- Removable rear panel of a cabinet with a compressor (40 W) and four pumps (4 W each). It keeps hands out and lets the heat out without a fan.
- In mm: x from mid-width, y forward from the rear plane, z up from the cabinet's underside.
- It bears on faces at y 1.2.
- M4 threads: x ±222 at z 45 and 185; x -208, 0 and 208 at z 334; x 0 at z 45.
- Neighbours in its plane: side bands from x ±232 outward, the cabinet top's tongue from z 347 up.
- The floor's rear flange closes the back up to z 26.
- A connector plate stands behind it at y 10, x -213 to -8, up to z 148. Its connectors stick out rearward at x -198 to -19, z 33 to 121. The panel must come off with cables and tubes plugged in.
- Wiped with 70% ethanol.
- 250 are needed each year.

A flat sheet does this job, because the frame behind holds it at eight points. It is 1.21 mm steel, turret punched, deburred along outline and vents, and powder coated. At 462 x 320 mm it leaves 1 mm to the side bands and to the tongue above.

The connectors need an opening of 195 x 114 mm. It is open at the bottom: a closed window would be trapped by the plugged cables, while this one lifts away over them. The connector plate reaches 5 mm past the opening at each side and 8 mm above, which hides the inside.

For 56 W of heat there are 143 upright slots, 3.5 x 24 mm, with about 116 cm² of free area. Three rows lie low beside the connectors and two rows high across the panel, so cool air enters below and warm air leaves above. A finger does not pass 3.5 mm, and webs of 4.4 mm keep the sheet firm between slots.

The screw holes are 5.5 mm, which gives the M4 screws 0.75 mm all round for errors of the welded frame. There are also two 4.5 x 9 mm slots near the middle.

CAD program (FreeCAD, mm):

```python
"""Fluidics panel."""

import FreeCAD as App
import Part
from FreeCAD import Vector


def grid(xs, ys, zs):
    """Places at each x, y and z. A fastener's place is the face that its head bears on."""
    xs, ys, zs = (v if isinstance(v, (list, tuple)) else [v] for v in (xs, ys, zs))
    return [Vector(x, y, z) for x in xs for y in ys for z in zs]


def both(v):
    return -v, v


T = 1.21  # sheet thickness
FLUID_PANEL_W = 462
SILL = 26
TONGUE_Z = 347
VENT_PITCH, VENT_END = 7.9, 167
FLUID_PANEL_SCREWS = grid(both(222), 0, (45, 185))
FLUID_RAIL_SCREWS = grid((-208, 0, 208), 0, TONGUE_Z - 13)
FLUID_FLOOR_SCREWS = grid(0, 0, 45)
BULKHEAD_X = (-208, -13)
BULKHEAD_H = 140


def block(xs, ys, zs):
    size = [b - a for a, b in (xs, ys, zs)]
    return Part.makeBox(*size, Vector(xs[0], ys[0], zs[0]))


def holes(places, d, depth=6):
    return [Part.makeCylinder(d / 2, 2 * depth, p - Vector(0, depth, 0), Vector(0, 1, 0)) for p in places]


def windows(places, width, height, depth=3):
    """Cutters for upright slots with round ends, through the panel along y."""
    r = width / 2
    h = height / 2 - r
    a, b = Vector(r, -depth, -h), Vector(r, -depth, h)
    c, d = Vector(-r, -depth, h), Vector(-r, -depth, -h)
    outline = Part.Wire([
        Part.LineSegment(a, b).toShape(),
        Part.Arc(b, Vector(0, -depth, h + r), c).toShape(),
        Part.LineSegment(c, d).toShape(),
        Part.Arc(d, Vector(0, -depth, -h - r), a).toShape(),
    ])
    cutter = Part.Face(outline).extrude(Vector(0, 2 * depth, 0))
    return [cutter.translated(p) for p in places]


piece = block(both(FLUID_PANEL_W / 2), (0, T), (SILL, TONGUE_Z - 1))
piece = piece.cut(block(BULKHEAD_X, (-1, T + 1), (0, BULKHEAD_H)))

cutters = []
for count, rows in ((40, (284, 246)), (21, (157, 119, 81))):
    cutters += windows(grid([VENT_END - VENT_PITCH * k for k in range(count)], 0, rows), 3.5, 24)
cutters += windows([Vector(62, 0, 188), Vector(74, 0, 185)], 4.5, 9)
cutters += holes(FLUID_PANEL_SCREWS + FLUID_RAIL_SCREWS + FLUID_FLOOR_SCREWS, 5.5)

result = piece.cut(cutters)
Part.show(result)
```
